A bought castor with an M10 × 15 stem and a 17 mm hexagon collar is to be screwed up into the painted 8 mm steel base plate of an indoor robot. The collar's upper face is 104 mm above the floor and the plate's underside 111 mm, so something must fill the space between and take the tightening force of about 5 kN, besides 115 N of standing load and side knocks at the wheel. The floor is mopped daily; 50 robots are built a year.

The space is 7 mm, so this is a short sleeve, 7 mm long, turned from aluminium bar and powder-coated against wet floors. Its two end faces are masked and stay bare, and the plate's paint must be kept off the 20 mm seat round its thread: 5 kN stretches the stem by only about 3 µm over these 7 mm, so a coat that creeps under the load would let the castor work loose.

Its outside is 20 mm, to match the hexagon, which measures 19.6 mm across corners. Almost the whole collar then bears on it, and side knocks meet the widest seat that the collar offers. The bore of 10.5 mm passes the stem freely and leaves 8 mm of it for the plate's thread.

Tightening presses 5,000 N on about 164 mm² under the hexagon, or 30 MPa, which 6061-T6 bears many times over; steel would bring nothing. The outer edges are broken by 0.3 mm.

CAD program (CadQuery, mm):

```python
"""Castor pillar. z = 0 is its lower end, on the castor's collar, 104 above the floor."""

import cadquery as cq

BASE_Z = 111
CASTOR_H = 104
PILLAR_D, PILLAR_L, PILLAR_BORE = 20, BASE_Z - CASTOR_H, 10.5
EDGE = 0.3

result = (
    cq.Workplane("XY")
    .circle(PILLAR_D / 2)
    .extrude(PILLAR_L)
    .faces("<Z or >Z")
    .edges()
    .chamfer(EDGE)
    .cut(cq.Workplane("XY").circle(PILLAR_BORE / 2).extrude(PILLAR_L))
)
```
